Under a two-wheeled robot, between tyres whose inner faces stand 38.5 mm each side of the middle, a cover closes the body and holds its connectors; all of it must stay within 38.5 of the axle to clear the floor. With x along the axle, y back and z up from its middle, it hangs on frame pads at (±33, -1) and (±33, 16), z -27.5, and carries a circuit board at z -29.4, held at (2, 3) and (21.5, -4.5), with an upright micro USB socket at (13, -3). It also grips two dock studs, with knurled shanks of 2.5 and 5 mm heads 1.2 high, at (±22, 4), and an accessory socket with a 14 x 4.4 body at (0, -16.5), its flange at z -25, which a soft cover, 53.7 wide and 1.6 thick, hides with barbed 3 mm pegs at (±20, -16). Children push plugs in from below; 20,000 a year.

One ABS moulding, drawn straight down, can hold all these connectors in line. The wall is part of a drum of R37, 1.8 thick and 74.6 long, which leaves 1.2 to each tyre and 1.5 to the limit below.

Around the USB window a collar reaches down to z -37.6, so the socket's mouth ends flush. Its front edge is the farthest point, 38.1 from the axle. The studs press into bores of 2.475, and their heads lie in pockets, about 0.4 under the surface in the middle and level with it at the rear edge.

Over the soft cover's area the wall steps inward by 1.6, so the cover lies flush. The peg holes narrow at 5° a side to a land 1 mm long, which squeezes the barbs gradually and then holds them. A notch 12 wide lets a fingernail in under the cover's edge. The four frame screws sit in deep counterbores, on floors 1.5 thick.

The model, in CadQuery:

```python
"""Belly cover."""

import math
import cadquery as cq

DRAFT, LONG_DRAFT = 1, 0.6
SCREW_L = 6.5
PILOT = 1.7
CLEAR = 2.4
COUNTERBORE = 4.6
BOSS_D = 4.8
FRAME_FOOT = -27.5
FRAME_SCREW_Z = 33
BELLY_R, BELLY_HALF, BELLY_WALL, BELLY_ENDS = 37, 37.3, 1.8, (-50, 50)
BELLY_SCREW_YS, BELLY_SEAT_T = (-1, 16), 1.5
PORT_HALF, PORT_EDGE, PORT_T = 27, -8.5, 1.6
NOTCH_W, NOTCH_FREE, NOTCH_UNDER, NOTCH_Z = 12, 3, 1.5, -33  # lets a nail in behind the port cover's edge and under it
PORT_PEGS = [(-20, -16), (20, -16)]
PORT_PEG_D = 3
PORT_PEG_TOP = -26.5
PORT_LAND, PORT_LEAD = 1, 5  # the pegs' holes narrow by so many degrees a side to a short land
TURRET_AT = (0, -16.5)
TURRET_POCKET = (22, 8)
TURRET_BODY = (14, 4.4)
TURRET_TOP = -25
CONTACTS, CONTACT_Z = [(-22, 4), (22, 4)], -35.2
CONTACT_D = 2.5
CONTACT_HEAD_D = 5
USB_AT, COLLAR, COLLAR_Z = (13, -3), (10.9, 5.8), -37.6
USB_WINDOW, USB_H = (8.5, 3.4), 8.1  # for an upright micro USB B socket, whose plug is free while the robot lies on its back
INLET_SCREWS = [(2, 3), (21.5, -4.5)]
INLET_Z = COLLAR_Z + USB_H + 0.1
MAIN_T = 1.6


def polar(radius, angle):
    return (radius * math.cos(math.radians(angle)), radius * math.sin(math.radians(angle)))


BELLY_SCREWS = [(side * FRAME_SCREW_Z, y) for side in (-1, 1) for y in BELLY_SCREW_YS]


def slope(length, angle=DRAFT):
    return abs(length) * math.tan(math.radians(angle))


def cone(points, d, root, tip, draft=DRAFT):
    """Round bosses from height root to tip, where they are d across; they widen toward the root by their draft."""
    radii = [d / 2 + slope(tip - root, draft), d / 2][:: 1 if tip > root else -1]
    base = cq.Vector(0, 0, min(root, tip))
    if draft:
        boss = cq.Solid.makeCone(*radii, abs(tip - root), base)
    else:
        boss = cq.Solid.makeCylinder(d / 2, abs(tip - root), base)
    return cq.Workplane("XY").pushPoints(points).eachpoint(lambda loc: boss.moved(loc))


def bore(points, d, mouth, floor, draft=0, lead=0):
    """Cored holes, d across at their floor, with a lead-in chamfer at their mouth."""
    holes = cone(points, d, mouth, floor, draft)
    if lead:
        holes = holes.add(cone(points, d, mouth, mouth + math.copysign(lead, floor - mouth), 45))
    return holes


def wedge(start, end, reach=70):
    """A triangle under the axle between two angles, as wide as the belly."""
    return (
        cq.Workplane("YZ")
        .polyline([(0, 0), polar(reach, start - 90), polar(reach, end - 90)])
        .close()
        .extrude(BELLY_HALF, both=True)
    )


def drum(radius, half):
    """A cylinder on the axle, for the pieces under it: x along the axle, y toward the back, z up."""
    return cq.Workplane("YZ").circle(radius).extrude(half, both=True)


def rounded(width, height, radius):
    return cq.Sketch().rect(width, height).vertices().fillet(radius)


def port_layer(outer, inner, grow):
    """A curved layer of the belly over the port cover's area."""
    return (
        cq.Workplane("XY", origin=(0, PORT_EDGE - 20, 0))
        .placeSketch(rounded(2 * (PORT_HALF + grow), 40 + 2 * grow, 2 + grow))
        .extrude(-2 * BELLY_R)
        .intersect(drum(outer, BELLY_HALF))
        .cut(drum(inner, BELLY_HALF))
    )


def nail_notch(grow=0):
    return (
        cq.Workplane("XY", origin=(0, PORT_EDGE + (NOTCH_FREE - NOTCH_UNDER) / 2, NOTCH_Z + grow))
        .placeSketch(rounded(NOTCH_W + 2 * grow, NOTCH_FREE + NOTCH_UNDER + 2 * grow, 1 + grow))
        .extrude(-BELLY_R - NOTCH_Z - 2 * grow, taper=-DRAFT)
    )


def belly_bosses():
    """The bosses and pads inside the belly, trimmed to its wall."""
    turret = (
        cq.Workplane("XY", origin=(*TURRET_AT, TURRET_TOP))
        .slot2D(*(size + 2.8 for size in TURRET_POCKET))
        .extrude(-12, taper=-DRAFT)
    )
    return (
        turret
        .union(cone(BELLY_SCREWS, COUNTERBORE + 2.8, -BELLY_R, FRAME_FOOT))
        .union(cone(CONTACTS, CONTACT_HEAD_D + 3, -BELLY_R, CONTACT_Z + 1.5))
        .union(cone(CONTACTS, CONTACT_D + 2.8, -BELLY_R, CONTACT_Z + 4))
        .union(cone(PORT_PEGS, PORT_PEG_D + 2.8, -BELLY_R, PORT_PEG_TOP))
        .union(cone(INLET_SCREWS, BOSS_D, -BELLY_R, INLET_Z))
        .union(nail_notch(BELLY_SEAT_T))
        .intersect(drum(BELLY_R - 1, BELLY_HALF))
    )


sunk = BELLY_R - PORT_T
belly = (
    drum(BELLY_R, BELLY_HALF)
    .cut(drum(BELLY_R - BELLY_WALL, BELLY_HALF))
    .union(port_layer(BELLY_R - 1, sunk - BELLY_WALL, BELLY_WALL))
    .union(belly_bosses())
    .intersect(wedge(*BELLY_ENDS))
    .cut(port_layer(BELLY_R + 1, sunk, 0))
    .cut(nail_notch())
)

usb = cq.Workplane("XY", origin=(*USB_AT, COLLAR_Z))
collar = usb.placeSketch(rounded(*COLLAR, 1.8)).extrude(BELLY_WALL, taper=-3)
window = usb.placeSketch(rounded(*USB_WINDOW, 0.6)).extrude(USB_H, taper=-DRAFT)
belly = belly.union(collar).cut(window)

belly = (
    belly
    .cut(bore(INLET_SCREWS, PILOT - 0.06, INLET_Z, INLET_Z + MAIN_T - SCREW_L - 0.6, LONG_DRAFT, 0.3))
    .cut(bore(BELLY_SCREWS, COUNTERBORE, -BELLY_R, FRAME_FOOT - BELLY_SEAT_T, DRAFT))
    .cut(bore(BELLY_SCREWS, CLEAR, -BELLY_R, FRAME_FOOT))
    .cut(bore(CONTACTS, CONTACT_HEAD_D + 0.3, -BELLY_R, CONTACT_Z))
    .cut(bore(CONTACTS, CONTACT_D - 0.025, CONTACT_Z, CONTACT_Z + 4, lead=0.3))
    .cut(bore(PORT_PEGS, PORT_PEG_D + 0.1, -BELLY_R, PORT_PEG_TOP - PORT_LAND, PORT_LEAD))
    .cut(bore(PORT_PEGS, PORT_PEG_D + 0.1, PORT_PEG_TOP - PORT_LAND, PORT_PEG_TOP))
)

turret_pocket = (
    cq.Workplane("XY", origin=(*TURRET_AT, TURRET_TOP - BELLY_SEAT_T))
    .slot2D(*TURRET_POCKET)
    .extrude(-10, taper=-DRAFT)
)
turret_opening = (
    cq.Workplane("XY", origin=(*TURRET_AT, TURRET_TOP))
    .slot2D(*(size + 0.2 for size in TURRET_BODY))
    .extrude(-BELLY_SEAT_T)
)
belly = belly.cut(turret_pocket).cut(turret_opening)

result = belly
```
